Two thin chest shells, one in front and one behind, have to be held off a ward robot's shoulder plate, and one design of bracket should do for both. The plate's top is 969 mm above the floor and its edge 92 from the neck's axis. It has M4 threads 58 to each side and 74 out from the axis. At 970 high each shell's inner face lies about 140 out, curved, and leaning inward as it rises. The front shell has no screw holes and stays on for good. The rear one is taken off from outside many times in its life, by four M4 screws: two at its waist, 682 high, which another bracket takes, and two here, 30 to each side at 970 high. The load is only the shell's weight and a hand leaning on it. 100 are needed each year.

The shell's inner face is curved both ways, and a bracket bent from sheet would touch it at a few points only. Printed in PA12, the pad follows the face exactly, less 0.15 mm for glue, and needs no tool for 100 pieces a year.

The pad is 136 mm wide, 38 high and just under 3 thick, which gives the glue of the front shell a large area. Two legs, 14 wide and 5 thick, reach back to the plate's M4 threads. A 3 mm rib on each leg, rising to 18 mm above the plate, stiffens the long reach from screw to shell.

For the rear shell, two 11 mm bosses stand behind the pad, square to the skin. Their 5 mm holes take melted-in M4 inserts, because threads cut in nylon would wear with repeated service. The holes are blind, with room for the screws' tips. In front the bosses stay empty, which costs a little powder and saves a second design.

The part in build123d (millimetres):

```python
"""Chest lug."""

import functools
import math
from build123d import *

SIDES = (1, -1)  # left, right
BOND = 0.15  # glue line
CLEAR = {3: 3.4, 4: 4.5, 5: 5.5, 6: 6.6}  # clearance holes; a tapped hole is drawn at its thread's diameter
DRAFT = 3  # of the body shells at their parting
PARTING_PAST = 12  # the forming tool runs on so far behind the parting
BODY_ROWS = tuple((z, -half, half, -deep, deep, PARTING_PAST, full) for z, half, deep, full in [  # the back repeats the front
    (196, 140, 140, 2.8), (207, 190, 192, 2.8), (217, 220, 224, 2.8), (234, 245, 250, 2.8), (268, 259, 261, 2.8),
    (320, 260, 259, 2.8), (420, 248, 240, 2.8), (505, 232, 219, 2.8), (590, 216, 197, 2.8), (660, 205, 181, 2.8),
    (730, 200, 172, 2.9), (800, 199, 170, 2.9), (870, 199, 168, 2.9), (928, 198, 160, 2.9), (965, 196, 146, 2.9),
    (995, 185, 126, 2.9), (1016, 162, 104, 2.8), (1026, 130, 87, 2.5), (1031, 95, 68, 2.2), (1036, 55, 42, 2)])
BODY_WALL = 3.3
PLATE = 6
SHOULDER_PLATE_Z = 963
SHOULDER_PLATE_TOP = SHOULDER_PLATE_Z + PLATE
YOKE_LUG_SCREWS = [(s * 58, -74) for s in SIDES]
LUG_T = 5
HEM_BOLT, SKIRT_BOLT, BODICE_BOLT, CHEST_BOLT = (40, 245), (36, 657), (36, 682), (30, 970)  # x, z of the screws in the rear shells
ON = (Align.CENTER, Align.CENTER, Align.MIN)


def tan(degrees):
    return math.tan(math.radians(degrees))


def block(xs, ys, zs, mode=Mode.ADD):
    with Locations((sum(xs) / 2, sum(ys) / 2, sum(zs) / 2)):
        Box(abs(xs[1] - xs[0]), abs(ys[1] - ys[0]), abs(zs[1] - zs[0]), mode=mode)


def rounds(points, d, start, end, plane=Plane.XY, mode=Mode.ADD):
    """Bosses at points of a plane, from start to end along its normal."""
    with Locations(*[plane.location * Pos(x, y, min(start, end)) for x, y in points]):
        Cylinder(d / 2, abs(end - start), align=ON, mode=mode)


def holes(points, d, start, end, plane=Plane.XY):
    rounds(points, d, start, end, plane, Mode.SUBTRACT)


def even(rows, count):
    """Rows at even steps, on smooth curves through the given ones."""
    steps = [math.hypot(b[0] - a[0], max(abs(v - u) for u, v in zip(a[1:5], b[1:5]))) for a, b in zip(rows, rows[1:])]
    rates = [[(v - u) / h for u, v in zip(a, b)] for a, b, h in zip(rows, rows[1:], steps)]
    slopes = [rates[0], *([(p * k + q * h) / (h + k) for p, q in zip(a, b)] for a, b, h, k in zip(rates, rates[1:], steps, steps[1:])), rates[-1]]
    out = []
    for i in range(count):
        s, k = i * sum(steps) / (count - 1), 0
        while k < len(steps) - 1 and s > steps[k]:
            s, k = s - steps[k], k + 1
        t, h = s / steps[k], steps[k]
        weights = ((1 + 2 * t) * (1 - t) ** 2, t * t * (3 - 2 * t), t * (1 - t) ** 2 * h, t * t * (t - 1) * h)
        out.append([sum(w * v for w, v in zip(weights, values)) for values in zip(rows[k], rows[k + 1], slopes[k], slopes[k + 1])])
    return out


def spot(row, angle):
    z, x0, x1, y0, y1, mid, full = row
    c, s = math.cos(angle), math.sin(angle)
    r = (abs(c) ** full + abs(s) ** full) ** (-1 / full)
    return Vector((x0 + x1) / 2 + (x1 - x0) / 2 * r * c, mid + (y1 - mid if s > 0 else mid - y0) * r * s, z)


@functools.cache
def skin(rows, wall, count, half=False):
    """A smooth solid along z through rows, wall smaller all over. A half is the side toward -y, with draft at its parting."""
    rows, rings = even(rows, count), []
    angles = [math.pi * k / 16 for k in (range(16, 33) if half else range(-8, 24))]
    for i, row in enumerate(rows):
        below, above, points = rows[max(i - 1, 0)], rows[min(i + 1, count - 1)], []
        for a in angles:
            point = spot(row, a)
            out = (spot(row, a + 0.01) - spot(row, a - 0.01)).cross(spot(above, a) - spot(below, a)).normalized()
            deep = row[5] - point.Y
            point -= out * (wall + half * tan(DRAFT) * deep * (1 - deep / (row[5] - row[3])))
            if i in (0, count - 1):
                point = Vector(point.X, point.Y, row[0] + (-wall if i else wall))
            points.append(point)
        curve = Edge.make_spline(points, periodic=not half, parameters=list(range(len(points) + (not half))))
        rings.append(Wire([curve, Edge.make_line(points[-1], points[0])] if half else [curve]))
    return Solid.make_loft(rings)


def body_skin(wall=0):
    return skin(BODY_ROWS, wall, 44, True)


def on_skin(solid, start, way, along=(1, 0, 0)):
    """The tangent plane where a line from outside first meets a skin; its x runs as near to along as it can."""
    point, normal = min(solid.find_intersection_points(Axis(start, way)), key=lambda hit: (hit[0] - Vector(start)).length)
    normal = -normal if normal.dot(Vector(way)) > 0 else normal
    return Plane(point, Vector(along) - normal * normal.dot(Vector(along)), normal)


def on_chest(x, z):
    return on_skin(body_skin(), (x, -400, z), (0, 1, 0))


ACROSS = Plane.YZ  # sketch (y, z), normal +x
HEM_BOLTS, SKIRT_BOLTS, BODICE_BOLTS, CHEST_BOLTS = ([on_chest(s * x, z) for s in SIDES] for x, z in (HEM_BOLT, SKIRT_BOLT, BODICE_BOLT, CHEST_BOLT))
screws = YOKE_LUG_SCREWS
seat = SHOULDER_PLATE_TOP
pad_half = 68
pad_z = (SHOULDER_PLATE_Z - 14, SHOULDER_PLATE_TOP + 18)
bolts = CHEST_BOLTS

with BuildPart() as solid:
    block((-pad_half, pad_half), (-300, -80), pad_z)
    add(body_skin(BODY_WALL + 3), mode=Mode.SUBTRACT)
    for x, y in screws:
        block((x - 7, x + 7), (-300, y + 7), (seat, seat + LUG_T))
        with BuildSketch(ACROSS.offset(x)):
            Polygon((-300, seat + LUG_T), (y - 7, seat + LUG_T), (y - 20, seat + 18), (-300, seat + 18), align=None)
        extrude(amount=1.5, both=True)
    for plane in bolts:
        rounds([(0, 0)], 11, -13.5, -2, plane)
    add(body_skin(BODY_WALL + BOND), mode=Mode.INTERSECT)
    holes(screws, CLEAR[4], seat, seat + LUG_T)
    for plane in bolts:
        holes([(0, 0)], 5, -11.5, 0, plane)

result = solid.part
```
